A fan module slides into a metal slot whose mouth is 42.2 mm wide and 43 mm high, and its outlet must be earthed to all four walls with no gap over 20 mm. The part is clamped between a steel guard and a plastic bezel, 39.6 mm wide and 40.6 mm high, and may reach 15 mm back along the bezel. In the middle of each side wall a latch blade 14.4 mm wide must pass. The latch's spring, 6.5 mm wide, stands on the part's face, is screwed down by a 2.2 mm screw 3.7 mm from the axis, and should rest there without rattling. The guard's air window (36.2 mm high and 30.6 mm wide, with 6.1 mm cut off each corner at 45°), 2.9 mm corner screws on a 32 mm square, a 3.0 mm light rod in the fourth corner and two 1.6 mm pegs at (10.5, 16.9) and (-10.5, -16.9) mm, counted up from the axis and then to the left, seen from the bezel, need openings. The module floats 0.2 mm and is swapped 200 times; 500,000 parts a year.

I stamp plate and fingers from one 0.1 mm strip of 301 spring steel, so no joint interrupts the earth path.

There are ten fingers, 11.6 mm wide: three each at top and bottom, two on each latch side. The gaps are 2.2 mm between threes and 17.0 mm where the latch passes, inside the 20 mm limit.

Each finger rises at 9° away from the leading end, so the slot presses it down during insertion. Its last 2 mm turn inward by 20°, which keeps the tip from catching on the way out. The crest stands 2.0 mm off the bezel's side and is pressed in by about 0.8 mm. That gives some 0.6 N and 280 MPa at the root, low for this steel.

Bends have 0.6 mm radius, six thicknesses. Four dimples, 0.1 mm high, push lightly on the latch springs to stop rattle. A strap across the air window backs those springs.

The part in CadQuery (millimetres):

```python
"""EMI shield. x runs along the fan's axis, away from the leading end, from 0 at the fan's inlet face; y is up, and the latches face +z and -z."""

import math
import cadquery as cq

FAN = 40
FAN_DEPTH = 28
FAN_PITCH = 32
CORNER = FAN_PITCH / 2
COLLAR_HEIGHT = 40.6
COLLAR_DEPTH = 6.5
SCREW_CLEAR = 3.4
PEG_D = 1.6
PEGS = [(10.5, 16.9), (-10.5, -16.9)]
SHIELD_X = FAN_DEPTH + COLLAR_DEPTH
WINDOW, WINDOW_Z, WINDOW_CUT = 36.2, 15.3, 8.9
SHIELD_T, SHIELD_BEND = 0.1, 0.6
DIMPLE_D, DIMPLE_H, DIMPLES = 1.8, 0.1, [(y, z) for y in (1.9, -1.9) for z in (18.2, -18.2)]  # the latch springs press on these at rest
FINGER, FINGER_EDGE, FINGER_R = 11.6, 0.2, 1.7
FINGER_CREST, FINGER_TIP, FINGER_FLARE, FINGER_TUCK = 43.6, 45.4, 9, 20
BEZEL_X = SHIELD_X + SHIELD_T
BEZEL_WIDTH = 39.6
POST_Z = 3.7
SPRING_W = 6.5
LEAF_HOLE = 2.3
POSTS = [(0, POST_Z), (0, -POST_Z)]
CORNERS = [(y, z) for y in (CORNER, -CORNER) for z in (CORNER, -CORNER)]  # the first takes the light rod


def tan(degrees):
    return math.tan(math.radians(degrees))


def across(x):
    """The plane square to the fan's axis at x; a sketch on it is in y and z."""
    return cq.Workplane("YZ", origin=(x, 0, 0))


def beside(point, heading, distance):
    """The point that lies a distance to the left of another, seen along the heading."""
    return (point[0] - distance * math.sin(heading), point[1] + distance * math.cos(heading))


def strip(line, thickness, bend, width):
    """Bent strip along a middle line in x and z that turns clockwise, centred on y = 0."""
    half = thickness / 2
    headings = [math.atan2(z1 - z0, x1 - x0) for (x0, z0), (x1, z1) in zip(line, line[1:])]
    bends = [
        (beside(corner, (a + b) / 2, -(bend + half) / math.cos((a - b) / 2)), a, b)
        for corner, a, b in zip(line[1:-1], headings, headings[1:])
    ]
    profile = cq.Workplane("XZ").moveTo(*beside(line[0], headings[0], half))
    for centre, a, b in bends:
        r = bend + thickness
        profile = profile.lineTo(*beside(centre, a, r)).threePointArc(beside(centre, (a + b) / 2, r), beside(centre, b, r))
    profile = profile.lineTo(*beside(line[-1], headings[-1], half)).lineTo(*beside(line[-1], headings[-1], -half))
    for centre, a, b in reversed(bends):
        profile = profile.lineTo(*beside(centre, b, bend)).threePointArc(beside(centre, (a + b) / 2, bend), beside(centre, a, bend))
    return profile.lineTo(*beside(line[0], headings[0], -half)).close().extrude(width / 2, both=True)


def side_windows():
    """The air's window in guard and shield, parted by the strap that the latch springs stand on."""
    strap, side = SPRING_W / 2, WINDOW / 2
    shoulder = side - WINDOW_CUT
    top = side + shoulder - WINDOW_Z
    right = [(strap, -WINDOW_Z), (top, -WINDOW_Z), (side, -shoulder), (side, shoulder), (top, WINDOW_Z), (strap, WINDOW_Z)]
    return [right, [(-y, z) for y, z in right]]


def screen_holes():
    """The holes that guard and shield share: for the corner screws and the light rod, the pegs, and the latch springs' screws."""
    return [(CORNERS, SCREW_CLEAR), (PEGS, PEG_D + 0.2), (POSTS, LEAF_HOLE + 0.1)]


def finger_line():
    """A finger's middle line in x and z, from the edge of the shield's plate."""
    x = SHIELD_X + SHIELD_T / 2
    root = (SHIELD_BEND + SHIELD_T / 2) * tan(45 - FINGER_FLARE / 2)
    crest = root + (FINGER_CREST - x) * tan(FINGER_FLARE)
    return [(x, -1), (x, root), (FINGER_CREST, crest), (FINGER_TIP, crest - (FINGER_TIP - FINGER_CREST) * tan(FINGER_TUCK))]


def finger_rows():
    """For each side of the shield: its turn about x, its distance from the axis, and where its fingers lie."""
    latch_side, top = (size / 2 - FINGER_EDGE - FINGER / 2 for size in (COLLAR_HEIGHT, BEZEL_WIDTH))
    return [(turn, COLLAR_HEIGHT / 2, (-top, 0, top)) if turn % 180 else (turn, BEZEL_WIDTH / 2, (-latch_side, latch_side)) for turn in (0, 90, 180, 270)]


x0, x1 = SHIELD_X - 1, FINGER_TIP + 0.05
plan = (
    cq.Workplane("XY", origin=((x0 + x1) / 2, 0, -2))
    .rect(x1 - x0, FINGER)
    .extrude(6)
    .edges("|Z and >X")
    .fillet(FINGER_R)
)
finger = strip(finger_line(), SHIELD_T, SHIELD_BEND, FINGER).intersect(plan)

shield = across(SHIELD_X).rect(COLLAR_HEIGHT - 2 * FINGER_EDGE, BEZEL_WIDTH - 2 * FINGER_EDGE).extrude(SHIELD_T)
shield = shield.union(across(SHIELD_X).rect(SPRING_W, FAN).extrude(SHIELD_T))
for window in side_windows():
    shield = shield.cut(across(SHIELD_X).polyline(window).close().extrude(SHIELD_T))
for turn, edge, places in finger_rows():
    for place in places:
        shield = shield.union(finger.translate((0, place, edge)).rotate((0, 0, 0), (1, 0, 0), turn))
for places, d in screen_holes():
    shield = shield.cut(across(SHIELD_X).pushPoints(places).circle(d / 2).extrude(SHIELD_T))

dimples = across(BEZEL_X).pushPoints(DIMPLES).circle(DIMPLE_D / 2 + DIMPLE_H).extrude(DIMPLE_H, taper=45)
hollows = across(SHIELD_X).pushPoints(DIMPLES).circle(DIMPLE_D / 2 + DIMPLE_H).extrude(DIMPLE_H, taper=45)
shield = shield.union(dimples).cut(hollows)

result = shield
```
